- Job: one of two parallel bars against which a strapped carton is pulled up under a drone.
- The carton's top is 500 mm long, along the bar, and rests against its underside. Nothing may stick out there.
- Datum: the middle of the bar's axis.
- Two posts hold the bar from above, 175 mm each way from the middle. Their ends are saddles for a 19.05 mm round, each with an upright M4 thread.
- To keep a 50 kg load tight at 2.5 g, the straps press the carton up with 1,230 N, half on each bar.
- Dust, rain and scuffing from cartons.
- Yearly need: 300.

The saddles call for a 19.05 mm round, and stock tube of that size needs little more than sawing and drilling. I take 6061-T6 with a 2 mm wall. With 615 N spread along it, the rail bends at its middle by about 18 N m, which is 43 MPa. A stronger alloy would bring nothing here.

At 470 mm it supports nearly the whole carton and passes each post by 60 mm.

The screws can't have their heads below, where the carton lies. Each goes in through a 7.5 mm hole in the underside, and its 7 mm head seats inside the tube on a small milled flat, 7.6 mm above the axis. A 4.5 mm hole above lets the thread into the post. The flat leaves 1.3 to 1.9 mm of wall under the head, and nothing stands out below.

CAD program (build123d, mm):

```python
"""Load rail. The heads of its screws lie inside it, clear of the load."""

from build123d import *

INCH = 25.4
DOWN = (Align.CENTER, Align.CENTER, Align.MAX)
CLEAR = {3: 3.4, 4: 4.5, 5: 5.5}  # clearance holes by thread
TUBE_D = 0.75 * INCH
GEAR_WALL = 2
LEG_Y = 175
RAIL_L = 470
RAIL_ACCESS_D = 7.5
RAIL_SEAT_Z = 7.6


def tube(diameter, wall, start, end, plane=Plane.YZ):
    with BuildPart() as piece:
        with BuildSketch(plane.offset(start)):
            Circle(diameter / 2)
            Circle(diameter / 2 - wall, mode=Mode.SUBTRACT)
        extrude(amount=end - start)
    return piece.part


with BuildPart() as rail:
    add(tube(TUBE_D, GEAR_WALL, -RAIL_L / 2, RAIL_L / 2))
    with Locations(*[(side * LEG_Y, 0, RAIL_SEAT_Z) for side in (1, -1)]):
        Hole(CLEAR[4] / 2)
        Cylinder(RAIL_ACCESS_D / 2, TUBE_D, align=DOWN, mode=Mode.SUBTRACT)

result = rail.part
```
